A gloved finger starts a laboratory machine with this key, which works a switch far behind a sloping panel. The switch clicks at 2.6 N within 0.3 mm of travel and has a square head, 3.8 mm wide and 3 mm high; taking the middle of that head's top as datum, the panel's surface lies about 39 mm straight in front, leans back about 30°, is 3 mm thick and has a round hole of about 13.5 mm. The key is put in from inside the housing, the switches then slide in behind it from below, and it is pushed home last; 2,000 a year.

A long stem, 7 mm thick at the switch, bridges the 39 mm, and the cap is cut parallel to the panel. Moulded in ABS it is a single piece.

The cap is 12.5 mm across, about 0.5 mm clear of the hole all round, and stands 1.6 mm proud so that a glove finds it. A 15.5 mm flange behind the panel keeps it from falling out.

The key must stand about 2 mm forward while the switches pass behind it, so the flange lies 2.3 mm behind the wall's inner face. Pushed home, a 3.7 mm square socket grips the 3.8 mm head over 1.6 mm, which holds the key and stops it turning. The socket's mouth widens to 4.3 mm to find the head.

A tapered core runs up the stem to 1 mm below the panel's surface and thins the stem to walls of about 2.4 mm at the cap. Left solid round the core, the cap would be up to 4.8 mm from core to side and 7.7 mm deep, and its face would sink. So it is cut away down to the stem, from 1 mm below the panel's surface back to the flange. That leaves a face 2.3 mm thick, 2.6 mm at its rim, and four ribs 1.5 mm thick to guide it in the hole; two slides in the mould, from left and right, form this.

The part in CadQuery (millimetres):

```python
"""Centre key. Its origin is the middle of the top of the switch's head; z points to the user and y down."""

from math import cos, radians, sin, tan
import cadquery as cq

KEY_D = 12.5
KEY_PROUD = 1.6
KEY_T = 8
KEY_FLANGE_D, KEY_FLANGE_T = 15.5, 1.1  # behind the panel
RELIEF_DEPTH, RIB_T = 1, 1.5  # from this far below the panel's surface the cap is cut down to four ribs
KEY_SOCKET, KEY_GRIP = 3.7, 2  # square, pressed on the flats of the switch's head
REACH = 38.6493  # from the switch's button to the panel, along the key's axis
PANEL_TILT = radians(29.338)  # the panel's lower edge, toward +y, is nearer the user

# The plane that touches the panel at the key; the key's origin lies on its switch's button
PANEL = cq.Plane(origin=(0, 0, REACH), xDir=(1, 0, 0), normal=(0, -sin(PANEL_TILT), cos(PANEL_TILT)))


def peg(d, z, height, draft=0.6):
    """A round boss or core pin, d across at z, that widens over height."""
    wide = d / 2 + height * tan(radians(draft))
    return (
        cq.Workplane("XZ")
        .polyline([(0, z), (d / 2, z), (wide, z + height), (0, z + height)])
        .close()
        .revolve(360, (0, 0, 0), (0, 1, 0))
    )


def above_panel(offset=0):
    """A block that trims a peg parallel to the panel."""
    return cq.Workplane(PANEL).workplane(offset=offset).rect(40, 40).extrude(40)


def key_rod(*steps):
    """A rod along z through circles (diameter, height over the panel) that lie parallel to the panel."""
    circles = [
        cq.Wire.makeCircle(d / 2, cq.Vector(0, 0, REACH + h / cos(PANEL_TILT)), PANEL.zDir)
        for d, h in steps
    ]
    return cq.Workplane(obj=cq.Solid.makeLoft(circles, True))


root = KEY_PROUD - KEY_T

stem = peg(7, -KEY_GRIP, REACH + 12).cut(above_panel())
cap = key_rod((KEY_D + 0.1, root), (KEY_D - 0.2, KEY_PROUD - 1), (KEY_D - 0.8, KEY_PROUD - 0.3), (KEY_D - 2, KEY_PROUD))

# The relief behind the cap's face, formed by two slides that move along x; stem and flange are added after it
ribs = cq.Workplane("XY").box(RIB_T, 20, 100).union(cq.Workplane("XY").box(20, RIB_T, 100))
relief = key_rod((KEY_FLANGE_D, root - 1), (KEY_FLANGE_D, -RELIEF_DEPTH)).cut(ribs)
cap = cap.cut(relief)
flange = key_rod((KEY_FLANGE_D, root), (KEY_FLANGE_D - 0.1, root + KEY_FLANGE_T))
dish = key_rod((9.4, KEY_PROUD - 0.3), (9.9, KEY_PROUD + 0.3))
core = peg(KEY_SOCKET - 0.1, -1, REACH + 6, -0.5).cut(above_panel(-1))

# The socket, with a lead-in at its mouth
socket = (
    cq.Workplane("XY")
    .rect(KEY_SOCKET, KEY_SOCKET)
    .workplane(offset=0.4 - KEY_GRIP)
    .rect(KEY_SOCKET, KEY_SOCKET)
    .workplane(offset=-0.4)
    .rect(KEY_SOCKET + 0.6, KEY_SOCKET + 0.6)
    .loft(ruled=True)
)

result = stem.union(cap).union(flange).cut(dish).cut(core).cut(socket)
```
